The white front wall of a robot's cabinet, 1.5 mm steel, has an opening that is 296 mm wide at the cabinet's top edge and narrows to 196 mm at a level 240 mm lower. A sunken, darker field is wanted there to mark the robot's front, open at the top, closed against the inside and welded to the wall; a controller stands 90 mm behind the wall's outer face. Nothing bears on it beyond a hand's push, and one is needed for each of 100 robots a year.

I make the field as a shallow tray from one laser-cut blank of 1.5 mm DC01, the same thickness as the wall, so both heat alike at the weld.

The back follows the opening's outline, 296 mm wide at the top and 196 at the foot. It lies 36 mm behind the wall's outer face at the top and 12 mm at the foot, a lean of about 6 degrees. More than 50 mm remains to the controller.

Two side flanges and a sole run forward from the back and end on the wall's inner face, where they are welded. The sole is 195 mm wide, 0.5 mm short at each end, so that it folds up clear of the side flanges. Each lower corner is then welded shut from behind: the bead joins the sole's end to the side flange and fills the opening of under 3 mm where the folds meet, so the field is closed against the inside. A sole 4 mm short at each end would leave a hole of about 4 x 10 mm into the cabinet at each corner, too wide for a bead in this sheet, and would need filler pieces. All three folds have a 1.5 mm inner radius. The top has no flange, because the field is open there. The folded edges also stiffen the back against a push.

The part in FreeCAD (millimetres):

```python
"""Front recess, drawn in place on the robot: the front looks toward -x, the wall's outer face lies at x = -402, and the cabinet's top edge at z = 550 over the ground."""

import FreeCAD as App
import Part
from FreeCAD import Vector
from math import degrees, tan

SIDES = (-1, 1)
BASE_X = 402
SHEET, SHEET_RADIUS = 1.5, 1.5
CABINET_TOP = 550
RECESS = dict(top=148, foot=98, at=310, depth=36, foot_depth=12)
SOLE_GAP = 0.5  # at each end of the sole; the weld that shuts the corner fills it


def polygon(points):
    return Part.Face(Part.makePolygon(points + [points[0]]))


def bend(p, q, behind, out, on):
    """Bend on the edge p-q of a flat's show side, turning from the direction out to the direction on."""
    section = polygon([p, q, q + behind * SHEET, p + behind * SHEET])
    return section.revolve(p - behind * SHEET_RADIUS, out.cross(on), degrees(out.getAngle(on)))


x, top = SHEET - BASE_X, CABINET_TOP
high = Vector(RECESS["depth"] - BASE_X, RECESS["top"], top)
low = Vector(RECESS["foot_depth"] - BASE_X, RECESS["foot"], RECESS["at"])
flip = lambda p, s: Vector(p.x, s * p.y, p.z)

# directions of the back, of its slanted edge at +y and of the flanges
behind = Vector(high.z - low.z, 0, low.x - high.x).normalize()
down = Vector(low.x - high.x, 0, low.z - high.z).normalize()
front = Vector(-1, 0, 0)
along = (low - high).normalize()
side_out = behind.cross(along)
side_on = (front - along * front.dot(along)).normalize()
side_behind = Vector(0, high.z - low.z, low.y - high.y).normalize()

# the flats end where the bend begins
side_setback = SHEET_RADIUS * tan(side_out.getAngle(side_on) / 2)
sole_setback = SHEET_RADIUS * tan(down.getAngle(front) / 2)
inset = Vector(0, side_setback / side_out.y, 0)
head = high - inset
toe = low - inset - along * (sole_setback / along.dot(down))

back = polygon([flip(head, 1), flip(head, -1), flip(toe, -1), flip(toe, 1)]).extrude(behind * SHEET)

parts = []
for s in SIDES:
    start = front * (side_setback / front.dot(side_on))
    corners = [high + start, low + start, Vector(x, low.y, low.z), Vector(x, high.y, high.z)]
    parts.append(polygon([flip(p, s) for p in corners]).extrude(flip(side_behind, s) * SHEET))
    parts.append(bend(flip(head, s), flip(toe, s), behind, flip(side_out, s), flip(side_on, s)))

sole_x, sole_y = low.x - sole_setback, low.y - SOLE_GAP
sole = polygon([Vector(sole_x, -sole_y, low.z), Vector(sole_x, sole_y, low.z),
                Vector(x, sole_y, low.z), Vector(x, -sole_y, low.z)])
parts.append(sole.extrude(Vector(0, 0, -SHEET)))
parts.append(bend(flip(toe, -1), toe, behind, down, front))

result = back.multiFuse(parts).removeSplitter()
Part.show(result)
```
